Needed: 40,000 pinions a year, two to a robot, to take the drive off a small motor.

The motor's plain shaft is 2 mm across and stands 9 mm out of its face, the first 1.6 mm inside a boss. It turns at up to 12,300 rpm and stalls at 3.5 N mm; the pinion must not slip then, even after it has taken up moisture.

It drives a 34-tooth crown gear, module 0.5 and 20 degrees, at 4.25 to 1. The crown's axis crosses the shaft's at a right angle, 14.5 mm ahead of the motor's face. Its teeth lie between 8.05 and 9.2 mm from its own axis; their tips are 1.65 mm from the shaft's axis and the floor between them 2.75 mm. On the other side of the shaft another gear turns 2.9 mm from the axis. Greased, indoors.

The ratio fixes 34 / 4.25 = 8 teeth. So few would be badly undercut, and the root would leave only 0.4 mm of wall over the shaft. A profile shift of 0.45 lessens the undercut and raises the wall to 0.61 mm, at the middle of the flat floor between two teeth.

The tip is cut to 5.3 mm across. That leaves 0.1 mm to the crown's floor and 0.25 mm to the gear on the other side.

Moulded PA6 stretches over the shaft without cracking. The bore is 1.94 mm, held between 1.90 and 1.965 mm, so it is always tight. Over 4.5 mm of length the grip area is 28 mm², and with a friction of 0.2 the stall torque needs only 3.5 / (0.2 x 28 x 1) = 0.6 MPa of pressure. That is why no flat or key is needed. Whether the grip lasts in swollen nylon is to be tested.

Pressed flush with the shaft's end, the teeth cover the whole width of the crown's ring.

CAD program (CadQuery, mm):

```python
"""Motor pinion."""

import math
import cadquery as cq

MODULE, PRESSURE_ANGLE, BACKLASH, ROOT_RADIUS = 0.5, 20, 0.05, 0.15
MOTOR_TEETH = 8
MOTOR_SHIFT = 0.45
MOTOR_PINION_TIP = 5.3
MOTOR_PINION_BORE = 1.94
MOTOR_PINION_L = 4.5


def polar(radius, angle):
    return radius * math.cos(math.radians(angle)), radius * math.sin(math.radians(angle))


def gear(count, shift, tip, length):
    """Involute teeth with rounded roots, the first of them on +x."""
    pitch, angle = MODULE * count / 2, math.radians(PRESSURE_ANGLE)
    base, root, top = pitch * math.cos(angle), pitch - (1.25 - shift) * MODULE, tip / 2

    def involute(a):
        return math.tan(a) - a

    def half(r):
        return math.degrees(
            (math.pi / 2 + 2 * shift * math.tan(angle) - BACKLASH / MODULE) / count
            + involute(angle)
            - involute(math.acos(min(base / r, 1)))
        )

    flank = [root, (max(base, root) + 0.6 * top) / 1.6, top]
    plan = cq.Workplane("XY")
    for k in range(count):
        middle = 360 * k / count
        rising = [polar(r, middle - half(r)) for r in flank]
        falling = [polar(r, middle + half(r)) for r in reversed(flank)]
        plan = plan.lineTo(*rising[0]) if k else plan.moveTo(*rising[0])
        plan = (
            plan.threePointArc(rising[1], rising[2])
            .lineTo(*falling[0])
            .threePointArc(falling[1], falling[2])
        )
    return (
        plan.close()
        .extrude(length)
        .edges("|Z")
        .filter(lambda e: math.hypot(e.Center().x, e.Center().y) < root + 0.01)
        .fillet(ROOT_RADIUS)
    )


result = (
    gear(MOTOR_TEETH, MOTOR_SHIFT, MOTOR_PINION_TIP, MOTOR_PINION_L)
    .faces(">Z")
    .workplane(origin=(0, 0, 0))
    .hole(MOTOR_PINION_BORE)
)
```
